Design the plate that closes the back of a robot joint's motor, holds the rear bearing and carries the brake. Heights are from the joint's output seam.

- **Motor case:** 86 mm across, end face at 87.5 mm, bore 76 mm, four M2.5 threads on an 81 mm circle at 45, 135, 225 and 310°.
- **Bearing:** 37 mm outside, from 81.5 to 88.5 mm, glued into its seat, with a 1 mm wave washer behind it.
- **Windings:** 50 to 71 mm across, up to 85 mm.
- **Rotor:** 46 mm across, up to 80.5 mm.
- **Brake:** seat at 91.5 mm, pilot 32 mm across and 1 mm deep, three M2.5 screws on a 54.6 mm circle at 90, 210 and 330° that reach 4 mm into the plate. It holds 2 N m.
- **Board posts:** M2.5 studs 4 mm long, on a 70 mm circle at 60, 180 and 300°.
- **Motor leads:** three 2 mm wires, plug already fitted, 34.6 mm out at 33°.

Dry side of the joint. 3,000 a year, three per arm.

Bearing seat, case pilot and brake pilot must share one axis, so I turn the part from 6061, then drill and tap it, mill the slit and anodise it.

The plate is 5.5 mm thick inside the case's bore, from 86 to 91.5 mm. That clears the windings by 1 mm and keeps the 4 mm studs and screw ends within the plate, where they engage 1.6 diameters of thread. The rim on the case is 4 mm.

A hub with a 2.5 mm wall reaches down to 81.2 mm between shaft and windings and surrounds the whole bearing. It ends 0.7 mm above the rotor. Its floor at 89.5 mm leaves exactly 1 mm for the wave washer. The 32 mm hole above it centres the brake, whose 2 N m puts only about 24 N on each screw.

The leads pass a 6 mm hole for a grommet. A slit joins it to the rim, so that wires can go in sideways with the plug on. At 2 mm wide with sharp edges it would leave the 2 mm wires no play and could scrape their insulation. So it is 2.5 mm wide, which gives them 0.5 mm of play, and has 0.3 mm chamfers along its edges and at its mouth. Across the case pilot it widens to 3.7 mm, so that the wires keep clear of the corners there. The two upright corners where the slit opens into the hole are drawn sharp, and must be deburred before anodising, as the wires pass them too. The uneven fourth screw hole lets the plate go on one way only, with that slit at the leads.

The part in build123d (millimetres):

```python
"""Large brake plate."""

from types import SimpleNamespace as Sizes
from build123d import *

FIT = 0.015  # on the radius: pilots, H7 on g6, and the glued bearing's seat
EDGE = 0.3  # broken edge
BOARD_M = 2.5
METRIC = {2: (0.4, 1.6, 2.4, 3.8, 1.5), 2.5: (0.45, 2.05, 2.9, 4.5, 2), 3: (0.5, 2.5, 3.4, 5.5, 2.5), 4: (0.7, 3.3, 4.5, 7, 3),
          5: (0.8, 4.2, 5.5, 8.5, 4), 6: (1, 5, 6.6, 10, 5), 8: (1.25, 6.8, 9, 13, 6)}
LARGE = Sizes(
    name="Large", r=58, axis=73, out=65, rim=134.5, band=3.5, top=153, dish=(48, 55, 1.5), lug_r=53,
    cap_bore=50, cap_spigot=56, cap_seat=149, cap_roof=2,
    bore=55, room=54.5, web=(56, 61), web_bore=43.5, web_r=50, web_start=0, shoulder=5,  # housing
    bridge_blends=(2, 4),  # radii on the edges of the web's bridge and at its roots
    neck=(48, 53), neck_h=12, neck_z=5.6, m=4, count=12, out_count=16, neck_screw=12, web_screw=12,  # neck and screw circles
    flange_top=18, flange_floor=(4, 13.5), flange_room=32, cord=2, squeeze=0.25, groove=3.7, nose_r=11, nose_seal=(14, 4),  # output flange
    gear_r=55, spline=(14, 24), spline_r=42.5, spline_circle=38.5, spline_screw=25, cup_r=31,  # size 25 gear
    gear_cord=1, spline_seal=33, flex_seal=46, clip=(11.45, 1.2, 1.7),  # its O-rings, and the cam's circlip: root, thickness, margin
    race_r=44, inner_top=43, outer=(25, 44.7), outer_circle=51, outer_screw=30, register=45,  # main bearing
    case=(48, 87.5), case_r=43, hub=(36, 23), case_floor=50, seal=(16, 4),  # motor case
    stator=(23.5, 38), stack=(56, 80), winding=(25, 35.5, 5), gap=0.5, lead_r=34.6, lead_hole=6, lead_slit=2.5,  # motor
    bearing=(12.5, 18.5, 7), front=42, rear=81.5, shaft_bore=10, rotor_r=14, stub_r=12, flats=22.6, shaft_top=109,
    plate=(86, 91.5), plate_m=2.5, plate_circle=40.5, plate_screw=10, post_r=35,  # brake plate
    brake_r=31, brake_top=106.5, brake_circle=27.3, brake_screw=25, brake_seat=112.5, lining_r=24.5,
    hood_bore=21.5, hood_roof=113.5, hood_top=118.5, ring_top=111.5, tube=(7.5, 9.5), tail=(8.5, 11.5, 4),  # encoder
    board_z=122.5, board_r=47, board_bore=8.5, drop_r=46.5, motor_wire=2,  # drive board
    earth=(50.8, 165), plunger=(39, 6), bush_bore=6.5,  # earth screw: radius and angle; brake release: radius and diameter
    loop=((21, -36, -1), (3, -38, -36), (4, 5, -35), (8, 37, -8), (9, 27, 33), (9, -29, 38), (20, -54, -1), (10, -35, -42), (4, 12, -42), (20, 47, -19), (26, 47, 11),
          (22, 15, 22)),  # corners of the harness's two slack turns in the branch: depth, across and up
    power=(10.2, 5.2, 17), power_r=38, power_angle=92, phases=(12.4, 5.2, 17), phases_r=34, signal_r=38,  # mated connectors
    power_pins=(1.8, 5, 2, 0), phase_pins=(1.9, 3.5, 3, 0),  # hole, pitch, count and offset
    rated=125, peak=157)
PLATE_ANGLES, POST_ANGLES, BRAKE_ANGLES = (45, 135, 225, 310), (60, 180, 300), (90, 210, 330)  # the plate fits one way
SOCKETS = dict(power_hub=140, bus_rim=272, bus_hub=208, phases=33, brake=322, encoder=240)  # degrees
FLIP = Rot(180, 0, 0)


def axial(r, z, angles, under=False):
    """Places on a circle that look up, or down from an underside."""
    return [Rot(0, 0, a) * Pos(r, 0, z) * (FLIP if under else Pos()) for a in angles]


def outline(*corners):
    """A closed half section from corners (r, z) or (r, z, chamfer)."""
    points = []
    for k, corner in enumerate(corners):
        here = Vector(*corner[:2])
        ways = [Vector(*corners[n % len(corners)][:2]) - here for n in (k - 1, k + 1)]
        points += [here + way.normalized() * corner[2] for way in ways] if corner[2:] else [here]
    return [(round(p.X, 3), round(p.Y, 3)) for p in points]


def turned(points, place=Pos(), mode=Mode.ADD):
    """Revolves a half section about the z axis of a place."""
    plane = Plane(place * Plane.XZ.location)
    with BuildSketch(plane) as section:
        with BuildLine():
            Polyline(*points, close=True)
        make_face()
    revolve(section.sketch.faces(), Axis(plane.origin, plane.y_dir), mode=mode)


def hole(places, d, depth, **more):
    """A set of like holes that run from their places along -z."""
    return Sizes(**{**dict(places=places, d=d, depth=depth, through=True, tap=0, pitch=0, thread=0, seat=None, sink=0, ream=False), **more})


def clear(places, m, depth, **more):
    return hole(places, METRIC[m][2], depth, **more)


def tapped(places, m, thread, through=False, **more):
    pitch, core = METRIC[m][:2]
    return hole(places, core, thread + (0 if through else 2.5 * pitch), through=through, tap=m, pitch=pitch, thread=thread, **more)


def drilled(*sets):
    """Cuts sets of holes, with their counterbores, countersinks and drill points."""
    for h in sets:
        r, core = (h.tap or h.ream or h.d) / 2, h.d / 2
        mouth = [(r, 0.2)]
        if h.seat:
            mouth = [(h.seat[0] / 2, 0.2), (h.seat[0] / 2, -h.seat[1]), (r, -h.seat[1])]
        if h.sink:
            mouth = [(h.sink / 2 + 0.2, 0.2), (r, r - h.sink / 2)]
        step = [(r, -h.thread), (core, -h.thread)] if h.thread else []
        end = [(r, -h.depth), (0, -h.depth)] if h.through else [*step, (core, -h.depth), (0, -h.depth - 0.6 * core)]
        with BuildPart() as tool:
            turned([(0, 0.2), *mouth, *end], Rot(0, 0, 50))
        add([place * tool.part.solid() for place in h.places], mode=Mode.SUBTRACT)


def brake_plate_outline(j):
    (under, top), seat, pilot = j.plate, j.bearing[1] + FIT, j.stator[1] - FIT
    floor = j.rear + j.bearing[2] + 1
    return outline((j.seal[0], floor), (seat, floor), (seat, j.rear - 0.3, EDGE), (seat + 2.5, j.rear - 0.3, EDGE), (seat + 2.5, under), (pilot, under, EDGE),
                   (pilot, j.case[1]), (j.case_r, j.case[1], EDGE), (j.case_r, top, EDGE), (j.seal[0], top, EDGE))


def brake_plate_holes(j):
    under, top = j.plate
    return Sizes(case=clear(axial(j.plate_circle, top, PLATE_ANGLES), j.plate_m, top - j.case[1]),
                 brake=tapped(axial(j.brake_circle, top, BRAKE_ANGLES), j.plate_m, top - under, True),
                 post=tapped(axial(j.post_r, top, POST_ANGLES), BOARD_M, top - under, True),
                 lead=hole(axial(j.lead_r, top, [SOCKETS["phases"]]), j.lead_hole, top - under))


j = LARGE

with BuildPart() as plate:
    turned(brake_plate_outline(j))
    holes = brake_plate_holes(j)
    drilled(holes.case, holes.brake, holes.post, holes.lead)
    (lead,), side, rim = holes.lead.places, j.lead_slit / 2, j.plate[1] - j.case[1]
    with Locations(lead * Pos(j.case_r - j.lead_r, 0, 0) * Rot(0, 0, 45)):  # a square on its corner breaks the edges of the slit's mouth
        Box(2 ** 0.5 * (side + EDGE), 2 ** 0.5 * (side + EDGE), 3 * rim, mode=Mode.SUBTRACT)
    wide = side + 2 * EDGE  # across the case pilot
    half = [(-EDGE, -wide), (EDGE, -side), (rim - EDGE, -side), (rim + EDGE, -wide), (2 * rim, -wide)]  # depth and half width, with broken edges
    with BuildSketch(Plane(lead * Rot(0, 90, 0))):  # the motor's wires slip in from the rim, with their plug on
        Polygon(*half, *[(x, -y) for x, y in half[::-1]], align=None)
    extrude(amount=j.case_r, mode=Mode.SUBTRACT)

result = plate.part
```
